We need the upper deck that ties six arm roots together in a spraying aircraft. Datum is the aircraft's centre.

- The arms stand at 30, 90, 150, 210, 270 and 330 degrees. Each root is a flat-topped beam 54 mm wide, from radius 158 to 237 mm. It takes four M3 screws, at radii 165 and 193 mm, 18 mm each side of its centre line.
- A screw in each beam's top, at radius 224 mm, must stay within reach.
- Each arm lifts up to 130 N at radius 860 mm. A like deck lies 59 mm below, centre to centre.
- Four M3 posts for the avionics stand at x ±95, y ±55.
- A hexagonal circuit board under the centre, 152 mm across its corners, must be reachable from above.
- The cover's inside stands 204 mm from the centre over the arms and 197 mm between them.

It gets damp and dusty. 500 a year.

Upward lift makes each arm root push this deck inward. About the middle of the screws that is 130 N x 681 mm / 59 mm = 1.5 kN an arm. The deck therefore works as a ring in compression, and a thin flat sheet can buckle under that.

I rout it from 5 mm phenolic laminate, which doesn't corrode and needs no tool of its own. The middle is open, 184 mm across its faces, so the board can be reached. Six slots of 72 x 36 mm between the arms take out weight. Beside each slot 28 + 24 mm of sheet remains, so the ring stress is 1,500 / (52 x 5) = about 6 MPa before bending.

That stress is low, and it is buckling that sets the thickness. The sheet spans 134 mm between the nearest screws of two roots. At a modulus of about 7 GPa, a strip of 52 x 3 mm buckles there at 0.45 kN with hinged ends and at 1.8 kN with rigid ones, and it has to bear 1.5 kN. At 5 mm it bears 2.1 kN even with hinged ends, 1.4 times the push. The further 2 mm weigh about 0.2 kg. They raise the deck's centre by 1 mm, which eases the push by under 2%, and the avionics by 2 mm, still clear of the cover. Of the designer of the fastenings I ask M3 screws 10 mm long, not 8, so that 5 mm of thread still enters each beam and post.

The edge reaches 200 mm over the arms, short of the screw at 224, and 180 mm between them, clear of the cover. Corners have 5 mm radii. The M3 holes are 3.2 mm, close enough for the four screws of a root to share its push.

The model, in build123d:

```python
"""Top plate."""

import math
from build123d import *

ARMS = [30, 90, 150, 210, 270, 330]
M3_FIT = 3.2
SOCKET_W = 54
SOCKET_SCREWS = [(r, y) for r in (165, 193) for y in (-18, 18)]
PLATE_T, PLATE_CORNER = 5, 5  # a 3 mm sheet would buckle between the roots
PLATE_ARM = 200
TOP_SIDE = 180
TOP_HOLE = 92
PLATE_WINDOW_R, PLATE_WINDOW = 138, (72, 36)
TRAY_POSTS = [(x, y) for x in (-95, 95) for y in (-55, 55)]
CUT = Mode.SUBTRACT
UP = (Align.CENTER, Align.CENTER, Align.MIN)


def holes(d, spots, z0, z1):
    """Upright holes in the part in hand."""
    with Locations(*[(x, y, z0) for x, y in spots]):
        Cylinder(d / 2, z1 - z0, align=UP, mode=CUT)


def twelve_sided(reaches):
    """Corners of a figure whose faces look to 0, 30, 60 ... degrees, at these distances from the centre."""
    corners = []
    for k, reach in enumerate(reaches):
        along = (reaches[(k + 1) % 12] - reach * math.cos(math.radians(30))) / math.sin(math.radians(30))
        corners.append(tuple(Vector(reach, along).rotate(Axis.Z, 30 * k))[:2])
    return corners


def round_the_body(spots, angles=ARMS):
    return [tuple(Vector(x, y).rotate(Axis.Z, a))[:2] for a in angles for x, y in spots]


def plate_windows():
    with BuildSketch() as windows:
        with PolarLocations(PLATE_WINDOW_R, 6):
            SlotOverall(*PLATE_WINDOW, rotation=90)
    return windows.sketch


with BuildPart() as p:
    with BuildSketch() as plan:
        Polygon(*round_the_body([(PLATE_ARM, -SOCKET_W / 2), (PLATE_ARM, SOCKET_W / 2), *round_the_body([(TOP_SIDE, -40), (TOP_SIDE, 40)], [30])]), align=None)
        Polygon(*twelve_sided([TOP_HOLE] * 12), align=None, mode=CUT)
        fillet(plan.vertices(), PLATE_CORNER)
        add(plate_windows(), mode=CUT)
    extrude(amount=PLATE_T)
    holes(M3_FIT, round_the_body(SOCKET_SCREWS) + TRAY_POSTS, 0, PLATE_T)

result = p.part
```
